Food tins with a seam about 3 mm high and 1.2 mm wide are opened by a short tool that folds out of a pocket tool's handle and is levered against the rim. It swings on a 4.85 mm journal; with x to the open tip and y away from the channel's floor, a 1.2 mm spring tongue runs from (-20.5, -6) to x = 2.96 and presses toward the pivot. The next tool's face is 3.2 mm from the channel wall, and a 1 mm ring and a spring washer needing 0.6 mm share that space; when shut, the opener lies under a rim 8.5 mm above the pivot, where a thumbnail must find it. Allow 200 N halfway along its cutting edge, in the wet, and 200,000 pieces a year.

Levering needs two features on one blank: a hook that catches under the seam and a claw that goes through the lid. The hook overhangs by 4 mm and leaves a pocket about 5 mm high, so a 3 mm seam enters with room to rock. The claw's edge is 12 mm long and slopes at about 32°, so its point pierces first. One 30° bevel sharpens it, a single grinding pass.

The ring and washer leave 1.6 mm. The opener is blanked from 420 strip of that thickness and hardened to 50 HRC. Its narrowest section, about 4.2 mm deep at 17 mm from the pivot, sees 200 x 11 / (1.6 x 4.2² / 6), or about 470 MPa.

A step at 3 mm bears on the tongue's end with 5,600 / 6.0 = 930 N. An undercut nail hook 18 mm out ends just below the rim, and a round heel between two seats gives the snap.

The model, in FreeCAD:

```python
"""Can opener."""

import FreeCAD as App
import Part
from FreeCAD import Vector
from math import cos, hypot, radians, sin, sqrt, tan

FLOOR_Y = -7
REAR_PIN = (88, -1)
REAR_ROOT = 67.5
REAR_RIVET = (5, 4)
CAM_R, STEP_X, SPINE, BASE_HOLLOW = 5.9, 3, -6.9, 0.15  # base
STEP_ROOT, STEP_R = 4.6, 0.5  # the step's round root lies above the tongue's end
OPEN_ARM, SHUT_ARM = 2.1, 2.6  # the heel's corners on the tongue; the open one lifts it off the shut neighbours and takes all its force
SWING = (0, 182)
KICKS = (11, 1)
THIN_T = 1.6
OPENER_EDGE, OPENER_GRIND = [(22.9, -2.6), (33.1, 3.9)], 30
OPENER = [(13, 4.7, 1), (17.2, 4.8, 0.8), (17.9, 2.2, 0.6), (13.9, 1.7, 1.5), (13.3, -3.2, 2.5), *OPENER_EDGE, (33.6, 3.4), (32.9, -2.5, 12),
          (29.3, -6.9, 0.8), (17.3, -7.2, 0.4), (18.2, -9, 0.3)]
OPEN_CORNER, SHUT_CORNER = (-OPEN_ARM, -sqrt(CAM_R**2 - OPEN_ARM**2)), (SHUT_ARM, -sqrt(CAM_R**2 - SHUT_ARM**2))
PIN_HEIGHT, REAR_L = REAR_PIN[1] - FLOOR_Y, REAR_PIN[0] - REAR_ROOT


def turned(corner, angle):
    x, y, *r = corner
    c, s = cos(radians(angle)), sin(radians(angle))
    return (x * c - y * s, x * s + y * c, *r)


def bevel(corners, z, angle, top):
    """What the wheel takes off along an edge that has the metal on its right: from height z to the face at top."""
    (x0, y0), (x1, y1) = corners
    length = hypot(x1 - x0, y1 - y0)
    along = Vector((x1 - x0) / length, (y1 - y0) / length, 0)
    side = 1 if top > z else -1
    slope, out = side * tan(radians(angle)), top + side * 0.05
    profile = [(-0.5, z - 0.5 * slope), ((out - z) / slope, out), (-0.5, out)]
    points = [Vector(x0 + along.y * u, y0 - along.x * u, h) for u, h in profile]
    face = Part.Face(Part.makePolygon(points + points[:1]))
    return face.extrude(along * (length + 1))  # run on 1 mm past the last point


def on_tongue(x, hollow=0):
    """A point on the rear tongue as the shut implements hold it, from the pivot in the handle's axes."""
    return x, hollow - PIN_HEIGHT + (PIN_HEIGHT + SHUT_CORNER[1]) * (REAR_L + x) / (REAR_L + SHUT_ARM)


def implement(corners, thickness):
    """An implement on its base: a round heel between the shut seat with its kick and the open seat with its step."""
    (opened, shut), (kick, kick_r) = SWING, KICKS
    shut_seat = [turned(c, -shut) for c in (SHUT_CORNER, on_tongue(-STEP_X, BASE_HOLLOW), (*on_tongue(-kick), kick_r))]
    open_seat = [turned(c, -opened) for c in ((STEP_X, SPINE, 0.3), (STEP_X, -STEP_ROOT, STEP_R), OPEN_CORNER)]
    outline = [*shut_seat, *corners, *open_seat]
    bottom = -thickness / 2
    points = [Vector(c[0], c[1], bottom) for c in outline]
    heel = Part.Arc(points[-1], Vector(-CAM_R, 0, bottom), points[0]).toShape()
    wire = Part.Wire(Part.makePolygon(points).Edges + [heel])
    part = Part.Face(wire).extrude(Vector(0, 0, thickness))
    for x, y, r in (c for c in outline if len(c) == 3):
        corner = Vector(x, y, 0)
        edge = min(part.Edges, key=lambda e: e.CenterOfMass.distanceToPoint(corner))
        part = part.makeFillet(r, [edge])
    return part.cut(Part.makeCylinder(REAR_RIVET[0] / 2, 2 * thickness, Vector(0, 0, -thickness)))


result = implement(OPENER, THIN_T).cut(bevel(OPENER_EDGE, 0.1 - THIN_T / 2, OPENER_GRIND, THIN_T / 2))
Part.show(result)
```
